In this microphone a mesh head sits on a tubular body, and this part joins them to the chassis inside.

Datum: the top end of the body tube, up positive.

- The tube is 45 outside and 43 bore for 16 mm down. It is pushed up against this part with about 700 N.
- Two chassis rails, 8 mm wide, have their outer faces 18.6 mm from the axis, on opposite sides. Each has an M2 thread at -11.5. The joint must be hidden.
- The head board, a disc 36 across, is screwed on top of the rails and lies from -6 to -4.4. This part is lowered over it.
- A 3 mm pin, 90 degrees from the rails at -2.2, must key the tube by a 3.2 mm notch.
- Two switch sliders, 45 degrees off the rails on the side away from the pin, sweep 12.4 mm sideways just under the datum.
- The mesh is a tinned steel cylinder, 46 outside and 1 mm thick, to be soldered in. Its lower end is at +8.5.
- Head, tube and chassis must connect electrically.
- 20,000 a year; white outside.

Solder, electrical contact and a round shape all suit brass, so it is turned from C360 tube. It's painted white after soldering, with the contact faces masked.

The band above the datum is 48.5 mm across and 12.5 high. The mesh drops into a seat 46.1 across and 4 deep, which leaves 1.2 mm of wall outside it. The tube butts against the band's underside, which takes the 700 N.

A skirt 42.8 mm across reaches 15 mm down inside the tube. Two countersunk M2 screws go through it into the rails, and the tube then covers them. They take about 350 N each in shear. Shallow flats in the bore, 18.8 mm from the axis, seat the rails with 0.2 mm of play.

The skirt is cut away over 14 mm at both sliders. A 2.97 mm hole takes the key pin as a press fit.

The part in FreeCAD (millimetres):

```python
"""Head ring."""

import FreeCAD as App
import Part
from FreeCAD import Vector

HEAD_Z = 125.5
SWITCH_ANGLES = (-135, -45)
SLEEVE_BORE = 43
SPIGOT_R = SLEEVE_BORE / 2 - 0.1
KEY_HOLE = 2.97
KEY_Z = -2.2
SINK_HOLE = 2.2
SINK_D = 4.8
RAIL_X = 18.6
RAIL_W = 8
HEAD_SCREW_Z = 114
HEAD_R = 24.25
BAND_H = 12.5
GRILLE_R = 23
HEAD_SKIRT, HEAD_BORE_R, HEAD_LEDGE, HEAD_ROOM_R, SLIDER_GAP = 15, 18.5, 2.5, 21.5, 14
RAIL_SEAT_X, RAIL_SEAT_R = RAIL_X + 0.2, 5  # flats in the bore; the head board holds each rail within 0.15
GRILLE_SEAT = 4
SOLDER_GAP = 0.05
CHAMFER = 0.3

seat, seat_r = BAND_H - GRILLE_SEAT, GRILLE_R + SOLDER_GAP
profile = [
    Vector(r, 0, z)
    for r, z in (
        (HEAD_R, 0), (HEAD_R, BAND_H - CHAMFER), (HEAD_R - CHAMFER, BAND_H), (seat_r, BAND_H),
        (seat_r, seat), (HEAD_ROOM_R, seat), (HEAD_ROOM_R, HEAD_LEDGE),
        (HEAD_BORE_R, HEAD_LEDGE), (HEAD_BORE_R, -HEAD_SKIRT),
        (SPIGOT_R - CHAMFER, -HEAD_SKIRT), (SPIGOT_R, -HEAD_SKIRT + CHAMFER), (SPIGOT_R, 0),
    )
]
ring = Part.Face(Part.makePolygon(profile + profile[:1])).revolve(
    Vector(0, 0, 0), Vector(0, 0, 1), 360
)

for angle in SWITCH_ANGLES:  # room for the sliders
    room = Part.makeBox(
        10, SLIDER_GAP, HEAD_SKIRT, Vector(SPIGOT_R - 5, -SLIDER_GAP / 2, -HEAD_SKIRT)
    )
    ring = ring.cut(room.rotated(Vector(0, 0, 0), Vector(0, 0, 1), angle))

rail_seat_w = RAIL_W + 2 * RAIL_SEAT_R
rail_seat = Part.makeBox(
    2 * RAIL_SEAT_X, rail_seat_w, 2 * HEAD_SKIRT,
    Vector(-RAIL_SEAT_X, -rail_seat_w / 2, -HEAD_SKIRT),
)
upright = [e for e in rail_seat.Edges if e.BoundBox.ZLength > HEAD_SKIRT]
rail_seat = rail_seat.makeFillet(RAIL_SEAT_R, upright)
ring = ring.cut(rail_seat)

for side in (1, -1):
    start = Vector(side * SPIGOT_R, 0, HEAD_SCREW_Z - HEAD_Z)
    inward = Vector(-side, 0, 0)
    ring = ring.cut(Part.makeCylinder(SINK_HOLE / 2, 3, start, inward))
    ring = ring.cut(Part.makeCone(SINK_D / 2, 0, SINK_D / 2, start, inward))

ring = ring.cut(
    Part.makeCylinder(KEY_HOLE / 2, 4, Vector(0, SPIGOT_R, KEY_Z), Vector(0, -1, 0))
)

result = ring.removeSplitter()
Part.show(result)
```
